A portal mast on a tow tug carries an 8 kg sensor head about 2 m above the floor, and this part is the outer skin of its left post and left half of the arch. With x forward from the post's back, y left from the centreline and z from the floor, it closes the outer edges, at y 347, of a foot plate (x 3 to 205, z 545 to 555), of strips along the post's back and front, and of a lamp-carrying cap (x 0 to 43, z 1645 to 1665). Above that it follows an arch 85 mm deep whose back leans forward from x 43, z 1665 at 54.5 degrees to the floor, slopes inward at 30 degrees from 270 mm along it, and levels out at 411 mm to meet the opposite half at y 0; the chassis side below lies at y 346, braking reaches 0.6 g, and 60 are needed a year.

The head's braking force is 8 × 0.6 × 9.81 = 47 N. At 1.4 m above the foot that is 66 N m over two posts, which is little for a closed box 85 mm deep. Stiffness and straight welds matter more, so I use 3 mm S235, laser-cut, folded and powder coated.

One sheet runs from below the foot to the middle of the arch. Two bends, of 60 and 30 degrees, turn it from the post's side into the sloping shoulder and then the crown. That avoids butt welds at the shoulder, and the only joint in the outer skin is at the centreline.

Toward the foot the plate widens from 85 mm at z 817 to 217 mm at z 536, so it covers the foot plate's full length and spreads the mast's moment over it. A heel continues to z 484, outside the chassis. Two notches in the top edge, 6 mm wide and 8 mm deep, let the cap be welded from outside.

The part in CadQuery (millimetres):

```python
"""Post outer left."""

import math
import cadquery as cq


def sin(degrees):
    return math.sin(math.radians(degrees))


def cos(degrees):
    return math.cos(math.radians(degrees))


def tan(degrees):
    return math.tan(math.radians(degrees))


SKIN = 3
BEND_R = 3  # inside radius
BAND = 536
POST_OUT = 350
POST_D = 85
POST_TOP = 1665
POST_HEEL, FLARE_X, FLARE_Z = 484, 217, 817
ARM_X, ARM_ANGLE, GABLE = 43, 54.5, 30
ARCH_OUT = (270, 411)
CAP_NOTCHES = (15, 29)


def arch(along, deep=0):
    """A point (x, z) of the mast's leaning arch: along its back from the post's top, and deep toward its front."""
    return (
        ARM_X + along * cos(ARM_ANGLE) + deep * sin(ARM_ANGLE),
        POST_TOP + along * sin(ARM_ANGLE) - deep * cos(ARM_ANGLE),
    )


def polar(centre, radius, angle):
    return (centre[0] + radius * cos(angle), centre[1] + radius * sin(angle))


KNEE = (POST_D - arch(0, POST_D)[0]) / cos(ARM_ANGLE)  # along the arch, where its front meets the post's

# centres of the gable's two bends, as (along the arch, y)
inner, outer = BEND_R, BEND_R + SKIN
y_end = POST_OUT - (ARCH_OUT[1] - ARCH_OUT[0]) / tan(GABLE)
knee = (ARCH_OUT[0] - outer * tan((90 - GABLE) / 2), POST_OUT - outer)
crown = (ARCH_OUT[1] - outer, y_end - outer * tan(GABLE / 2))

# the flat of the post, up to the first bend
plate = (
    cq.Workplane("XZ", origin=(0, POST_OUT, 0))
    .polyline([
        (0, POST_HEEL),
        (54, POST_HEEL),
        (106, BAND),
        (FLARE_X, BAND),
        (POST_D, FLARE_Z),
        arch(KNEE, POST_D),
        arch(knee[0], POST_D),
        arch(knee[0]),
        (ARM_X, POST_TOP),
        (0, POST_TOP),
    ])
    .close()
    .extrude(SKIN)
    .edges(
        cq.selectors.NearestToPointSelector((54, POST_OUT - SKIN / 2, POST_HEEL))
        + cq.selectors.NearestToPointSelector((106, POST_OUT - SKIN / 2, BAND))
    )
    .fillet(10)
)

# the cap is welded through these
notches = (
    cq.Workplane("XZ", origin=(0, POST_OUT, 0))
    .pushPoints([(x, POST_TOP) for x in CAP_NOTCHES])
    .rect(6, 16)
    .extrude(SKIN)
)

# the leaning arch's gable and crown, folded from the flat of the post
arch_plane = cq.Plane(
    origin=(ARM_X, 0, POST_TOP),
    xDir=(cos(ARM_ANGLE), 0, sin(ARM_ANGLE)),
    normal=(-sin(ARM_ANGLE), 0, cos(ARM_ANGLE)),
)
gable = (
    cq.Workplane(arch_plane)
    .moveTo(*polar(knee, outer, 90))
    .threePointArc(polar(knee, outer, (90 + GABLE) / 2), polar(knee, outer, GABLE))
    .lineTo(*polar(crown, outer, GABLE))
    .threePointArc(polar(crown, outer, GABLE / 2), polar(crown, outer, 0))
    .lineTo(ARCH_OUT[1], 0)
    .lineTo(ARCH_OUT[1] - SKIN, 0)
    .lineTo(*polar(crown, inner, 0))
    .threePointArc(polar(crown, inner, GABLE / 2), polar(crown, inner, GABLE))
    .lineTo(*polar(knee, inner, GABLE))
    .threePointArc(polar(knee, inner, (90 + GABLE) / 2), polar(knee, inner, 90))
    .close()
    .extrude(-POST_D)
)

result = plate.cut(notches).union(gable)
```
